Each drive wheel of a robot vacuum cleaner is turned by a small DC motor through a worm. Please design the worm; we need 60,000 a year.

Measure from the motor's front face. The shaft is 2 mm, with a knurl of 2.1 over its ridges, and stands out 10; a boss round it is 2 high. The wheel it drives is PA6, module 0.5, 28 teeth, 4.5 mm wide. Its axis crosses 9.9 mm from the shaft's, 9.6 ahead of the motor's face, and its teeth will be cut to your lead angle. The reduction is 28 to 1. The worm may end up to 14 ahead of the face.

It runs at about 5,900 rpm in grease, in both directions. A slipping tyre puts 8 N of thrust on it, a jammed wheel 14. With the power off, the wheel must not drive the motor.

A reduction of 28 on 28 teeth means a single start. The wheel's pitch circle is 14 mm, so the centre distance leaves 2 × (9.9 − 7) = 5.8 mm for the worm's. The lead is 1.57 mm and the lead angle 4.9°. The wheel can't drive it back as long as friction stays above about 0.08, which plastic on brass should give at rest.

At 5,900 rpm the thread rubs without pause. Brass carries the heat away, which plastic does poorly. It also turns freely, so the worm comes complete off the bar in one set-up.

It is 11 mm long, with 8.4 of thread to cover the wheel's mesh. The 2.6 mm neck at the motor's end is turned just below the root, so the thread tool runs out there. The bore is 1.984 mm, a press fit that the shaft's knurl bites into.

CAD program (build123d, mm):

```python
"""Worm. Single start, right-handed. z = 0 is the neck's end, which sits 2.3 ahead of the motor's front face; z points away from the motor."""

from math import pi, radians, tan
from build123d import *

WORM_M = 0.5
WORM_PITCH_D = 5.8
WORM_L = 11
WORM_NECK = 2.6
WORM_LEAD, WORM_D, WORM_ROOT, WORM_BORE = pi * WORM_M, WORM_PITCH_D + 2 * WORM_M, WORM_PITCH_D - 2.5 * WORM_M, 1.984  # a 5/64 inch drill
WORM_GAP = 0.33
ADD = Mode.ADD
CUT = Mode.SUBTRACT
ASIDE = Mode.PRIVATE
ARC = "arc"


def disc(d, *centres):
    with BuildSketch() as sketch:
        with Locations(*(centres or [(0, 0)])):
            Circle(d / 2)
    return sketch.sketch


def outline(*points):
    """A closed outline: (x, y) is a corner, (x, y, r) a rounded corner, (x, y, ARC) a point on an arc between its neighbours."""
    if sum(a[0] * b[1] - a[1] * b[0] for a, b in zip(points, points[1:] + points[:1])) < 0:
        points = points[::-1]
    edges = [Edge.make_three_point_arc(before[:2], here[:2], after[:2]) if ARC in here else Edge.make_line(here[:2], after[:2])
             for before, here, after in zip(points[-1:] + points[:-1], points, points[1:] + points[:1]) if ARC not in after]
    with BuildSketch() as sketch:
        add(Face(Wire(edges)))
        for x, y, r in (p for p in points if len(p) == 3 and ARC not in p):
            fillet(sketch.vertices().sort_by_distance((x, y, 0))[0], r)
    return sketch.sketch


def feature(solids, mode):
    if mode is not ASIDE:
        add(solids, mode=mode)
    return solids


def plate(sketch, z0, z1, mode=ADD):
    """Extrudes the sketch straight, for what is thin or must fit."""
    return feature([extrude(Plane.XY.offset(min(z0, z1)) * face, abs(z1 - z0), mode=ASIDE).solid() for face in sketch.faces()], mode)


root, out = WORM_ROOT / 2, WORM_D / 2 + 0.05
mouth = WORM_GAP / 2 + (out - root) * tan(radians(20))
turn = sweep(Plane.XZ * outline((root, -WORM_GAP / 2), (out, -mouth), (out, mouth), (root, WORM_GAP / 2)), Edge.make_helix(WORM_LEAD, WORM_LEAD, root), is_frenet=True)
with BuildPart() as worm:
    plate(disc(WORM_D), WORM_NECK, WORM_L)
    plate(disc(WORM_ROOT - 0.15), 0, WORM_NECK)
    for k in range(1, 8):
        add(turn.translate((0, 0, k * WORM_LEAD)), mode=CUT)
    plate(disc(WORM_BORE), 0, WORM_L, CUT)

result = worm.part
```
